- One of four pins of a universal joint that carries a mannequin's chest.
- Datum: the joint's centre, along the pin's own axis.
- Inner end: a steel block with faces 10 mm from the datum and an 8 mm hole on each axis. The holes cross at the centre, and the pin must stay fast in its hole.
- Outer end: a 688 bearing, 8 × 16 × 5 mm, whose inner face lies 13 mm from the datum. Its inner ring is 10.6 mm across; nothing fixed to the pin may touch the shield or outer ring.
- Load: 516 N from trunk twist together with 545 N from chest weight and actuator pull, about 750 N across the pin at the bearing's middle.
- Swings up to 30° each way. Forty a year.

Everything is round about one axis, so the pin is turned from C45 bar and blackened.

- **Root:** 8.03 mm across, pressed into the 8 mm hole. It goes in 5.5 mm and ends 4.5 mm from the centre, 0.5 mm clear of the crossing hole.
- **Collar:** 3 mm long, filling the space from block to bearing. At 10.4 mm across it bears on the inner ring alone.
- **Journal:** 8.007 mm across and 5 mm long, a light press fit over the bearing's full width.

The load acts 5.5 mm outside the block's face: 750 × 5.5 = 4,125 N mm on an 8 mm section, or 82 MPa, which C45 bears easily. Both ends have 0.4 mm chamfers to start the presses straight.

The model, in OpenSCAD:

```openscad
// Trunnion, along z: z = 0 is the block's face, 10 mm from the joint's centre, and the journal points to +z.

$fn = 96;

LEAD_IN = 0.4;
JOURNAL_PRESS = 0.007;
BEARING_688 = [8, 16, 5];  // inside diameter, outside diameter, width

function journal_d(bearing) = bearing[0] + JOURNAL_PRESS;

// Outside diameter of a bearing's inner ring.
function race(bearing) = round(10 * (bearing[0] + 0.32 * (bearing[1] - bearing[0]))) / 10;

SPINE_W = 26;
CROSS = 20;
TRUNNION = 5.5;

inside = BEARING_688[0];
width = BEARING_688[2];
collar = (SPINE_W - CROSS) / 2;

press_r = inside / 2 + 0.015;  // pressed into the block
collar_r = race(BEARING_688) / 2 - 0.1;
journal_r = journal_d(BEARING_688) / 2;
top = collar + width;

rotate_extrude()
    polygon([
        [0, -TRUNNION],
        [press_r - LEAD_IN, -TRUNNION],
        [press_r, -TRUNNION + LEAD_IN],
        [press_r, 0],
        [collar_r, 0],
        [collar_r, collar],
        [journal_r, collar],
        [journal_r, top - LEAD_IN],
        [journal_r - LEAD_IN, top],
        [0, top]
    ]);
```
